Side carriage of a plotter's gantry. Datum: the axis of a 20 mm rail; x along it, y up, z toward the machine's middle.

- Three V-wheels on M5 axles: two at x = ±23, y = 19.94, one at x = 0, y = -19.94. Their spacers end at z = 13.5. The lower spacer is eccentric, with a 7.1 mm collar 0.75 off the axle.
- A 20 mm square beam lies along z over x = 0, underside at y = 39, with a slot for M4 nuts. It must stay square to the rail and may press down with 70 N.
- A 6 mm belt ends here from both sides, pulling up to 25 N. A glued guide, 4 mm thick, covers the rail side. Its pegs, 2.8 mm, sit at x = ±16, y = -5, and the belt comes through at x = ±(19.5 to 22.5).
- Stay within z = 31; beyond x = ±32, keep above z = 14.
- Axles tightened to 1.5 N m; 400 a year.

One solid PETG print carries wheels, beam and belt. It lies on its rail-side face, which the spacers bear on.

That face is at z = 14.5, leaving room for a 1 mm washer, 14 mm wide, under each spacer. The plate is 66 mm wide and 4 thick. The 70 N acts 21.5 mm from the wheels, at the middle of the beam's seat: 1,505 N mm over 148 mm³ at the axle holes gives 10 MPa.

A shelf 14 mm deep holds the beam in a 20.4 mm saddle with 5 mm cheeks. Two ribs on each cheek stand 19.7 apart across the saddle, to crush as the beam goes in, so that printing scatter doesn't become play. They bite 0.3 mm in all, and still 0.1 mm in a saddle printed 0.2 mm too wide, which is common. Ribs 19.92 apart would bite only 0.08 mm, and such a saddle would leave the beam 0.12 mm of play. An M4 screw holds it from below.

Each belt end turns round a post of 4 mm radius, formed half by the guide, then lies back along a finger with grooves for two ties. The post takes most of the pull.

One peg hole is round, 3 mm; the other is 3.6 mm long, to take up scatter.

CAD program (build123d, mm):

```python
"""Y carriage."""

from build123d import *

SIDE_Z = 48
BEAM_Z = 97
FIT, LEAD_IN = 0.4, 0.5  # play of a rail in a printed tunnel, chamfer of its mouth
M4_CLEAR = 4.5
M5_CLEAR = 5.3
TAB = 5
RAIL = 20
HALF = RAIL / 2
BEARING_625 = (5, 16, 5, 8.5)
SHIM_T = 1
WHEEL_PITCH, WHEEL_PRELOAD = 46, 0.06  # the eccentric presses all three wheels into the vees
AXLE_OFF = 20 - WHEEL_PRELOAD
SPACER_L = 8
AXLE_WASHER_T = 1
ECCENTRIC_THROW = 0.75
COLLAR_HOLE = 7.3
HUB_HALF = SHIM_T / 2 + BEARING_625[2]
PLATE_BACK = HUB_HALF + SPACER_L + AXLE_WASHER_T  # rail's axis to a carriage plate
Y_PLATE_W, Y_PLATE_T, Y_PLATE_LOW = 66, 4, 27
SHELF_W, SHELF_T, SHELF_SCREW, SHELF_END_R = 14, 6, 9, 4
SEAT_Y = BEAM_Z - HALF - SIDE_Z  # the beam's underside
SHELF_LOW = SEAT_Y - TAB
SADDLE_W, CHEEK_H, CHEEK_TOP, CHEEK_ROOT = RAIL + FIT, 5, 2, 7
CRUSH_RIB_D, CRUSH_RIB_PITCH, CRUSH_RIB_GAP = 1.6, 10, RAIL - 0.3  # two on each cheek, and the room between their crests, which bite even in a saddle printed 0.2 too wide
PEG_HOLES, PEG_HOLE_DROP, PEG_HOLE_D = 32, 5, 3
PEG_SLOT_L = 3.6  # the far hole is drawn out, to take up the scatter of two prints
GUIDE_T = 4
X_PLATE_T = 7
ANCHOR_POST, ANCHOR_SLOT, ANCHOR_H, ANCHOR_END, FINGER_H = 22.5, 3, 6.6, 48, 10
POST_R = (GUIDE_T + Y_PLATE_T) / 2
TIES_AT = (38.5, 44.5)
TIE_W = 2.5
TIE_T = 1
PEN_PLATE_BACK = PLATE_BACK + X_PLATE_T
ON_FLOOR = (Align.CENTER, Align.CENTER, Align.MIN)
FLIP = Rot(180, 0, 0)
PAIR_ABOVE = [(-WHEEL_PITCH / 2, AXLE_OFF), (WHEEL_PITCH / 2, AXLE_OFF)]
ONE_BELOW = (0, -AXLE_OFF)
BOTH_ENDS = [Rot(0, 0, 0), Rot(0, 0, 180)]


def anchor_fingers():
    """The two fingers that the belt's ends are tied to, grooved behind for the ties."""
    with BuildPart() as fingers:
        with Locations(Pos(0, 0, PLATE_BACK)), Locations(*BOTH_ENDS):
            with Locations((ANCHOR_POST, 0)):
                Box(ANCHOR_END - ANCHOR_POST, FINGER_H, Y_PLATE_T, align=(Align.MIN, Align.CENTER, Align.MIN))
            with Locations(*[(at, 0) for at in TIES_AT]):
                Box(TIE_W + 0.5, FINGER_H, TIE_T, align=ON_FLOOR, mode=Mode.SUBTRACT)
    return fingers.part


def belt_ways():
    """By these the belt's two ends pass through guide and carriage, each half round a post, which takes most of the pull off the ties."""
    inner = ANCHOR_POST - ANCHOR_SLOT
    with BuildPart() as ways:
        with BuildSketch(Plane.XZ):
            with Locations((inner, HALF)):
                Rectangle(ANCHOR_END - inner, PEN_PLATE_BACK - HALF, align=Align.MIN)
            with Locations((ANCHOR_END, PLATE_BACK)):
                SlotOverall(2 * (ANCHOR_END - ANCHOR_POST), 2 * POST_R, mode=Mode.SUBTRACT)
        extrude(amount=ANCHOR_H / 2, both=True)
        mirror(about=Plane.YZ)
    return ways.part


def peg_holes():
    """For the belt guide's pegs, with a lead-in behind: the round hole places the guide, and the slot keeps it level."""
    with BuildPart() as holes:
        for wider, depth, taper in ((0, X_PLATE_T, 0), (2 * LEAD_IN, LEAD_IN, 45)):
            with BuildSketch(Plane.XY.offset(PLATE_BACK)):
                with Locations((-PEG_HOLES / 2, -PEG_HOLE_DROP)):
                    Circle((PEG_HOLE_D + wider) / 2)
                with Locations((PEG_HOLES / 2, -PEG_HOLE_DROP)):
                    SlotOverall(PEG_SLOT_L + wider, PEG_HOLE_D + wider)
            extrude(amount=depth, taper=taper)
    return holes.part


def crush_ribs():
    """They stand just proud of the saddle's cheeks, to give way to the beam as it is pushed in and so keep the gantry square."""
    with BuildPart() as ribs:
        with BuildSketch(Plane.XZ.offset(-SEAT_Y)):
            with Locations((0, PLATE_BACK + SHELF_W / 2)), GridLocations(CRUSH_RIB_GAP + CRUSH_RIB_D, CRUSH_RIB_PITCH, 2, 2):
                Circle(CRUSH_RIB_D / 2)
        extrude(amount=LEAD_IN - CHEEK_H)
        chamfer(ribs.edges().group_by(Axis.Y)[-1], LEAD_IN)
    return ribs.part


def shelf_section():
    """The shelf, with a saddle for the beam, whose two cheeks carry the crush ribs."""
    wall, top, crest = SADDLE_W / 2, SHELF_LOW + SHELF_T, SEAT_Y + CHEEK_H
    right = [(Y_PLATE_W / 2, SHELF_LOW), (Y_PLATE_W / 2, top), (HALF + CHEEK_ROOT, top), (HALF + CHEEK_TOP, crest),
             (wall + LEAD_IN, crest), (wall, crest - LEAD_IN), (wall, SEAT_Y)]
    with BuildSketch() as shelf:
        Polygon(*right, *[(-x, y) for x, y in right[::-1]], align=None)
        fillet([corner for corner in shelf.vertices().filter_by_position(Axis.Y, SEAT_Y, crest) if abs(corner.X) > HALF + CHEEK_ROOT + 1], SHELF_END_R)
    return shelf.sketch


with BuildPart() as carriage:
    with BuildSketch(Plane.XY.offset(PLATE_BACK)) as plate:
        with Locations((0, -Y_PLATE_LOW)):
            Rectangle(Y_PLATE_W, Y_PLATE_LOW + SHELF_LOW, align=(Align.CENTER, Align.MIN))
        fillet(plate.vertices().group_by(Axis.Y)[0], 1)
    extrude(amount=Y_PLATE_T)
    add(peg_holes(), mode=Mode.SUBTRACT)
    with Locations(*[(*xy, PLATE_BACK + Y_PLATE_T) for xy in PAIR_ABOVE]):
        CounterSinkHole(M5_CLEAR / 2, M5_CLEAR / 2 + 0.3, counter_sink_angle=90)
    with Locations(Pos(*ONE_BELOW, PLATE_BACK) * Pos(ECCENTRIC_THROW, 0) * FLIP):
        CounterSinkHole(COLLAR_HOLE / 2, COLLAR_HOLE / 2 + 0.3, counter_sink_angle=90)
    extrude(Pos(0, 0, PLATE_BACK) * shelf_section(), amount=SHELF_W)
    add(crush_ribs())
    with Locations(Plane.XZ.offset(-SEAT_Y) * Pos(0, PLATE_BACK + SHELF_SCREW)):
        Cylinder(M4_CLEAR / 2, TAB, align=ON_FLOOR, mode=Mode.SUBTRACT)
    add(anchor_fingers())
    add(belt_ways(), mode=Mode.SUBTRACT)

result = carriage.part
```
